Please design a folding file for taking burrs off soft metal. It lives beside the wall of a multi-tool handle.

Origin at the pivot, x to the tip, y toward the lock, file shut:
- 5.9 mm barrel; 2.0 mm between its washers.
- The inner face looks at the folded pliers, which pass 0.3 mm away. The outer face lies by the wall, and a nail can reach it only below y = -5.3.
- A sprung bar at x = 0 on the +y side, 2.2 mm wide at 5.6 mm from the pivot and widening 4 degrees a side, must keep the file shut, and lock and stop it at 180 degrees. It rocks about a pin, and lifts at most 2.6 mm in its middle and 2.8 mm on the side away from the tip.
- The handle gives a rest at (18.8, 4.45).
- Available length 78 mm; the other handle lies at y = -9.1.
- Two rivet heads on the wall, 3.5 mm across, at (63.8, 5) and (70.6, 3), reach 0.7 mm past the plane of the outer face. The file must lie clear of them.

It takes 50 N at the tip, pushing it shut. Filings, sweat and rain are normal. Make it for 200,000 a year.

Cutting teeth one by one is slow, so they are coined into a 2 mm stainless 420 blank. That fixes their shape: the steep faces lean back 10 degrees, to let the die lift off. The roots go 0.2 mm below the face and the crests rise 0.15 mm above it. The metal pressed out of the roots fills the crests, and leaves 0.025 mm over the field, about 8 mm³. That spreads the blank's edges by less than 0.1 mm, and they have room for it.

Only the inner face has teeth. Their crests leave 0.15 mm to the folded pliers. They face the point, so the file cuts on the push. The rows are 0.9 mm apart and lie 28 degrees off square, so they enter the work gradually.

The blank is tumbled before coining and not after, which would blunt the teeth. Hardening to 54 HRC comes last. That is enough for soft metal, not for hardened steel.

The outer face has a nail nick 0.5 mm deep at x = 28. The tang has a 45 degree ramp to stay shut, a tapered notch for the bar when open, and a shoulder as the stop.

The part in CadQuery (millimetres):

```python
"""File. Single cut: sharp teeth that face the point, and stand above the plain faces."""

import cadquery as cq
from math import cos, radians, sin, sqrt, tan

LINER_T = 1.2
WASHER_T = 0.5
OUTER_T, INNER_T = 2, 2.5  # long tools beside the liner, short tools in the middle
SPAN = 85  # along the handle, from the pliers' pivot to the file's
BORE = 6
TABS = (61.2, 68.2)
TAB_Y = 5
BEND_R = 1.5 * LINER_T
TAB_BEND_Y = TAB_Y - BEND_R
BAR_Y = 5.6
BAR_TOP = 10.2
BAR_NOSE = 2.2
BAR_TAPER = 4
WEDGE_ROOM = 0.4
TANG_R, SPINE, TOOL_TOP = 7.2, -7.8, 4.2  # the tang's round is a cam, which rises to the spine at the notch
TANG_CENTRE = (0, SPINE + TANG_R)
SHOULDER_Y = -8.8  # the open stop, which meets the bar even when it is lifted
KICK_X = SPAN - TABS[1] + 2  # a shut tool's kick rests on a tab of the liner: an outer tool's in the bend, an inner tool's on the flat
KICK_Y = {OUTER_T: TAB_BEND_Y + sqrt(BEND_R**2 - (BEND_R - WASHER_T)**2), INNER_T: TAB_Y}
NICK_X, NICK_Y, NICK_L, NICK_DEPTH, NICK_R = 28, -6.7, 11.5, 0.5, 0.75
NICK_SWING = (NICK_L**2 / 4 + NICK_DEPTH**2) / (2 * NICK_DEPTH)
INNER_BACK = -6.5
FILE_FIELD = [(24, -7), (53.3, -7, 0.8), (57.5, 3.5), (24, 3.5)]
FILE_TEETH, FILE_PITCH, FILE_ANGLE = 40, 0.9, 118
FILE_ROOT, FILE_CREST, FILE_RAKE = 0.2, 0.15, 10  # roots under the face, crests above it


def rounded(corners):
    """A closed outline through corners (x, y), or (x, y, radius) where they are round."""
    points = [cq.Vector(*c[:2]) for c in corners]
    outline = cq.Workplane("XY")
    for k, corner in enumerate(corners):
        back, ahead = ((points[i % len(points)] - points[k]).normalized() for i in (k - 1, k + 1))
        half = back.getAngle(ahead) / 2
        steps = (back * (1 / tan(half)), (back + ahead) * ((1 - sin(half)) / sin(2 * half)), ahead * (1 / tan(half)))
        start, middle, end = (points[k] + step * sum(corner[2:]) for step in steps)
        outline = outline.lineTo(start.x, start.y) if k else outline.moveTo(start.x, start.y)
        if corner[2:]:
            outline = outline.threePointArc((middle.x, middle.y), (end.x, end.y))
    return outline.close()


def wedge():
    """The room of the lock bar's tapered nose."""
    half, slope = BAR_NOSE / 2, tan(radians(BAR_TAPER))
    low, high = half - WEDGE_ROOM * slope, half + (BAR_TOP - BAR_Y) * slope
    return rounded([(-low, BAR_Y - WEDGE_ROOM, 0.3), (low, BAR_Y - WEDGE_ROOM, 0.3), (high, BAR_TOP), (-high, BAR_TOP)])


def tool_blank(blade, thickness):
    """The common tang and a blade. The lock bar presses the shut tool home by a 45 degree ramp, and wedges in the notch when it is open."""
    kick = [(KICK_X + 2.1, TOOL_TOP, 0.5), (KICK_X + 1.3, KICK_Y[thickness], 0.6), (KICK_X - 1.3, KICK_Y[thickness], 1), (KICK_X - 3, TOOL_TOP, 1), (8, TOOL_TOP, 3)]
    side, floor = BAR_NOSE / 2, BAR_Y - WEDGE_ROOM
    body = rounded([(0, SHOULDER_Y), (4, SHOULDER_Y, 1), (7, SPINE if thickness == OUTER_T else INNER_BACK, 3), *blade, *kick, (2, 6.2)])
    ramp = cq.Workplane("XY").polyline([(WEDGE_ROOM - side, floor), (WEDGE_ROOM + side, floor), (WEDGE_ROOM + side, BAR_Y + 2), (-side - 2, BAR_Y + 2)]).close()
    return (
        cq.Workplane("XY")
        .moveTo(*TANG_CENTRE)
        .circle(TANG_R)
        .extrude(thickness / 2, both=True)
        .union(body.extrude(thickness / 2, both=True))
        .cut(ramp.extrude(thickness, both=True))
        .cut(wedge().extrude(thickness, both=True).rotate((0, 0, 0), (0, 0, 1), 180))
        .cut(cq.Workplane("XY").circle(BORE / 2).extrude(thickness, both=True))
    )


def nail_nick(x=NICK_X, y=NICK_Y, side=1):
    """A groove that runs out at both ends, in the face that is toward the nearer wall: the upper (1) or the lower (-1)."""
    floor = OUTER_T / 2 - NICK_DEPTH
    axis_z = side * (floor + NICK_SWING)
    return (
        cq.Workplane("YZ", origin=(x, 0, 0))
        .moveTo(y, side * (floor + NICK_R))
        .circle(NICK_R)
        .revolve(360, (y, axis_z, 0), (y + 1, axis_z, 0))
    )


def file_blank():
    # It lies against the lower wall, not among the middle tools, so that the folded jaws pass it
    return tool_blank([(62, SPINE, 1), (64.5, -3, 1.5), (58, TOOL_TOP, 3)], OUTER_T)  # its point


root, high = OUTER_T / 2 - FILE_ROOT, FILE_ROOT + FILE_CREST
crest = FILE_PITCH - high * tan(radians(FILE_RAKE))

# The field is taken out down to the middle of the blank, and filled again with the toothed body
field = rounded(FILE_FIELD).extrude(OUTER_T)

across = radians(FILE_ANGLE - 90)
teeth_plane = cq.Plane(
    origin=(*FILE_FIELD[0], root),
    xDir=(cos(across), sin(across), 0),
    normal=(sin(across), -cos(across), 0),
)
profile = [(-crest, -OUTER_T / 2), (-crest, -high), (crest, high)]  # the first flank runs on below the root
for k in range(1, FILE_TEETH):
    profile += [(k * FILE_PITCH, 0), (k * FILE_PITCH + crest, high)]
profile.append((FILE_TEETH * FILE_PITCH, -OUTER_T / 2))
teeth = cq.Workplane(teeth_plane).polyline(profile).close().extrude(30, both=True).intersect(field)

result = file_blank().cut(field).union(teeth).cut(nail_nick(side=-1))
```
